- Closes the underside of a watertight motor box in a pool cleaner that works 4 m down. Each box is leak-tested with 0.5 bar inside.
- Datum: the joint face, origin at its middle.
- Box flange: 292 × 112 mm, corners 8 mm. The box wall is 3.2 mm thick, 272 × 88 mm outside, corners 9 mm.
- Seal: a 4 mm round rubber cord of 50 Shore A along that 272 × 88 line, to be squeezed by 1 mm.
- Fasteners from below: twelve 3.9 mm screws at x ±26, ±78, ±130, y ±50; two M4 bolts at x ±142, y 0.
- Above the datum, a pump motor's 26 mm tail ends 3.8 mm up at the origin, and a gearmotor leaves 6 mm over x 36 to 126.
- A 50 × 40 mm drying sachet must stay put at x 75.
- Below, a screen's upper face lies 12 mm down, held by two 2.9 mm screws at x ±120, y 0.
- 4,000 a year.

The leak test and the cord set the load. The test gives 0.05 MPa × 272 × 88 mm = 1,200 N pushing the cover off. The cord, squeezed by a quarter, pushes back with about 1.5 N/mm, or 1,060 N round its 705 mm. Together that is 2,260 N, or about 160 N for each of the 14 fasteners. What matters is that the cover stays flat between them, so that the cord keeps its squeeze.

Glass-filled polypropylene is stiff and takes up hardly any water. The plate is 4 mm thick, with six cross ribs in line with the screws and two long ones, all 5 mm deep. A groove 3 mm deep gives the 4 mm cord its 1 mm squeeze. The plate thickens to 6.4 mm there, which leaves 3.4 mm under the groove. All through holes lie outside the groove, so none needs its own seal.

A 2.5 mm lip enters the box with 0.2 mm of room and centres the cover. A tray 4 mm high holds the sachet below the gearmotor. Two bosses reach down 12 mm to the screen; their pilot holes are blind and leave the full plate above them.

The part in CadQuery (millimetres):

```python
"""Motor cover."""

import math
import cadquery as cq

DRAFT = 0.6
SMALL_PILOT = 2.3  # for thread-forming screws 2.9
CLEAR = 4.4
BOSS, SMALL_BOSS = 8.6, 7
BOX_X, BOX_Y, BOX_WALL = 136, 44, 3.2
FLANGE_X, FLANGE_Y, FLANGE_Z, FLANGE_T = 146, 56, 89, 4
COVER_SCREWS = [(x, y) for x in range(-130, 131, 52) for y in (-50, 50)]
COVER_BOLT_X = 142  # one at each end, where a boss has no room
COVER_T = 6.4
GROOVE_W = 5.2
GROOVE_DEPTH = 3
SACHET_X = 75
SACHET_L = 50
SACHET_W = 40
SCREEN_Z = 74.5
SCREEN_T = 2.5
SCREEN_SCREWS = [(-120, 0), (120, 0)]


def slope(degrees):
    return math.tan(math.radians(degrees))


def pair(u, v):
    return [(-u, v), (u, v)]


def level(z, x=0):
    return cq.Workplane("XY", origin=(x, 0, z))


def rounded_rect(width, height, r):
    return cq.Sketch().rect(width, height).vertices().fillet(r)


def gasket_line(inset):
    """The gasket's centre line, moved inward by inset."""
    return rounded_rect(2 * (BOX_X - inset), 2 * (BOX_Y - inset), 9 - inset)


def make_motor_cover():
    """Ribbed cover with the gasket's groove in a stiff bead, a lip that enters the box, and a tray that keeps the sachet under the gearmotor; z = 0 lies on the box."""
    screen_z = SCREEN_Z + SCREEN_T - FLANGE_Z
    bead = COVER_T - FLANGE_T
    boss_h = -FLANGE_T - screen_z

    cover = level(0).placeSketch(rounded_rect(2 * FLANGE_X, 2 * FLANGE_Y, 8)).extrude(-FLANGE_T, taper=1)
    cover = cover.union(level(-FLANGE_T).placeSketch(gasket_line(-GROOVE_W / 2 - 2.6)).extrude(-bead, taper=10))
    cover = cover.cut(level(-COVER_T).placeSketch(gasket_line(GROOVE_W / 2 + 2.2)).extrude(bead, taper=10))
    cover = cover.union(level(-FLANGE_T).pushPoints(COVER_SCREWS).circle(BOSS / 2).extrude(-bead, taper=2))
    cover = cover.union(
        level(-FLANGE_T).pushPoints(pair(COVER_BOLT_X, 0)).circle((BOSS - 1) / 2).extrude(-bead, taper=2)
    )

    groove = (
        level(0).placeSketch(gasket_line(-GROOVE_W / 2)).extrude(-GROOVE_DEPTH)
        .cut(level(0).placeSketch(gasket_line(GROOVE_W / 2)).extrude(-GROOVE_DEPTH))
    )
    cover = cover.cut(groove)

    cover = cover.union(level(0).placeSketch(gasket_line(BOX_WALL + 0.2)).extrude(2.5, taper=6))
    cover = cover.cut(level(2.5).placeSketch(gasket_line(BOX_WALL + 2.4)).extrude(-2.5, taper=3))

    cover = cover.union(
        level(0, SACHET_X).placeSketch(rounded_rect(SACHET_L + 3.8, SACHET_W + 3.8, 7)).extrude(4, taper=1)
    )
    cover = cover.cut(
        level(4, SACHET_X).placeSketch(rounded_rect(SACHET_L + 0.2, SACHET_W + 0.2, 5)).extrude(-4, taper=1)
    )

    cover = cover.union(
        level(-FLANGE_T)
        .pushPoints([(x, 0) for x, y in COVER_SCREWS if y > 0])
        .rect(2.4, 2 * BOX_Y)
        .extrude(-5, taper=1)
    )
    cover = cover.union(
        level(-FLANGE_T).pushPoints([(0, -24), (0, 24)]).rect(2 * BOX_X - 8, 2.4).extrude(-5, taper=1)
    )

    # Screw bosses with their blind pilot holes, of their size halfway down, with a lead-in
    cover = cover.union(
        level(-FLANGE_T)
        .pushPoints(SCREEN_SCREWS)
        .circle(SMALL_BOSS / 2 + boss_h * slope(DRAFT))
        .extrude(-boss_h, taper=DRAFT)
    )
    cover = cover.cut(
        level(screen_z)
        .pushPoints(SCREEN_SCREWS)
        .circle(SMALL_PILOT / 2 + 8 / 2 * slope(DRAFT))
        .extrude(8, taper=DRAFT)
    )
    cover = cover.cut(
        level(screen_z).pushPoints(SCREEN_SCREWS).circle((SMALL_PILOT + 1.2) / 2).extrude(0.6, taper=45)
    )

    return cover.cut(
        level(0)
        .pushPoints(COVER_SCREWS + pair(COVER_BOLT_X, 0))
        .circle(CLEAR / 2)
        .extrude(-COVER_T, taper=DRAFT)
    )


result = make_motor_cover()
```
